- The part fills the gap between a moving carriage and the toothed plate that grips its drive belt.
- Datum: the belt's centreline, at the middle of the toothed plate.
- Below: the toothed plate, 112 mm along the belt and 60 across. Above: the carriage's flat underside, 15 mm higher.
- Four M6 screws pass down from the carriage into the clamp, at 72 mm along the belt and 46 across, centred on the datum. Each is tightened to about 8 kN.
- Room across the belt: a guide block 32 mm to one side, an end stop 37 mm to the other.
- Load: the belt pulls the carriage with up to 1,335 N, in either direction.
- Indoor use, 30 a year.

The piece only has to be flat, stiff and exactly as thick as the gap. A length of 6061-T6 flat bar does that: sawn and drilled in a jig. It weighs about a third of a steel one, and it rides on the carriage.

It is 112 × 60 × 15 mm. That is the toothed plate's own outline, so the plate is backed over its whole face. At 30 mm either side of the centreline it passes the guide block by 2 mm.

The four holes are 6.6 mm, clear of the M6 screws, which therefore clamp the stack and don't locate it. The belt's pull is carried by friction: 4 × 8 kN × 0.15 = 4.8 kN, against 1,335 N. The faces need no pins or steps.

CAD program (build123d, mm):

```python
"""Clamp spacer. Origin: the middle of its underside, on the toothed plate and straight above the belt's centreline; x runs along the belt, z up."""

from build123d import *

Y = Vector(0, 1, 0)
Z = Vector(0, 0, 1)
FRAME_H = 2250
SEAT_T = 15
GUIDE_H = 70
PLATE = 20
RAIL_GROOVE = 3
BLOCK_SEAT_T = 12
BLOCK_GROOVE = 4
PULLEY_D = 100
CLAMP_L, CLAMP_W, CLAMP_T, CLAMP_HOLES = 112, 60, 12, (72, 46)
X_RAIL_Z = FRAME_H + SEAT_T
DECK_Z = X_RAIL_Z + GUIDE_H + BLOCK_SEAT_T - BLOCK_GROOVE
DECK_TOP = DECK_Z + PLATE
Y_RAIL_Z = DECK_TOP - RAIL_GROOVE
Y_BELT_X = -80
Y_BELT_Z = 2453
CARRIAGE_Y = -704
CARRIAGE_Z = Y_RAIL_Z + GUIDE_H
CLEARANCE = {4: 4.5, 5: 5.5, 6: 6.6, 8: 9, 10: 11, 12: 13.5, 16: 17.5}  # ISO 273, medium


def frame_at(point, z=Z, x=None):
    return Plane(point, x_dir=x, z_dir=z).location


def row(count, pitch, middle=0):
    return [middle + pitch * (k - (count - 1) / 2) for k in range(count)]


CLAMP_PATTERN = [(x, y) for x in row(2, CLAMP_HOLES[0]) for y in row(2, CLAMP_HOLES[1])]
Y_CLAMP = frame_at((Y_BELT_X, CARRIAGE_Y, Y_BELT_Z - PULLEY_D / 2), Z, Y)
CLAMP_SPACER_T = CARRIAGE_Z - Y_CLAMP.position.Z - CLAMP_T
UP = (Align.CENTER, Align.CENTER, Align.MIN)
CUT = Mode.SUBTRACT


def round_bar(d, z0, z1, mode=Mode.ADD):
    with Locations((0, 0, z0)):
        Cylinder(d / 2, z1 - z0, align=UP, mode=mode)


t = CLAMP_SPACER_T
hole = CLEARANCE[6]

with BuildPart() as plate:
    Box(CLAMP_L, CLAMP_W, t, align=UP)
    with Locations(*CLAMP_PATTERN):
        round_bar(hole, 0, t, CUT)

result = plate.part
```
